Along each upright edge of a sliding clean-room window, a gasket must hold the clear plastic pane in its aluminium bar without rattle and close the gap to dust. The bar's groove is 7 mm wide and 6.5 mm deep; the pane is 5 mm thick, centred in the groove and reaching 5 mm into it, and the edge to be lined runs 630 mm between the window's horizontal bars. A person leaning on the pane can press this edge sideways with up to 200 N, the window is wiped weekly with dilute alcohol, and two gaskets a window make 40 a year.

One U-shaped strip lines both faces and the edge of the pane, so there are no separate strips to line up. It is 7 mm wide and 6.5 mm deep, which fills the groove and ends level with the bar's face, leaving no open groove for dust.

The slot is 5 mm deep but only 4.6 mm wide. Each leg is therefore 1.2 mm thick when free and is squeezed into the 1.0 mm beside the pane; that 0.2 mm stops the rattle and closes the gap. The 1.5 mm floor keeps the pane's edge off the metal.

A 200 N push averages 0.06 MPa over 630 × 5 mm, which is little for rubber. EPDM withstands dilute alcohol. Because the section is constant, the gasket is simply cut square to 630 mm from extruded strip, and 40 pieces a year need no mould.

The model, in OpenSCAD:

```openscad
// Stile gasket.

$fn = 96;

PANE_T = 5;
GASKET_SQUEEZE = 0.2;
WINDOW_Z = [893, 1573];
SASH = [25, 20];
SASH_GROOVE = [7, 6.5];
SASH_BITE = 5;

eps = 0.01;

function span(extent) = extent[1] - extent[0];

// A U strip that lines the slot round the pane's edge. It is drawn as extruded: the pane squeezes its legs.
module gasket(length, wide, deep, bite) {
    gap = PANE_T - GASKET_SQUEEZE * (wide - PANE_T);

    linear_extrude(height = length, center = true)
        difference() {
            translate([-deep, -wide / 2])
                square([deep, wide]);
            translate([-bite, -gap / 2])
                square([bite + eps, gap]);
        }
}

gasket(span(WINDOW_Z) - 2 * SASH[0], SASH_GROOVE[0], SASH_GROOVE[1], SASH_BITE);
```
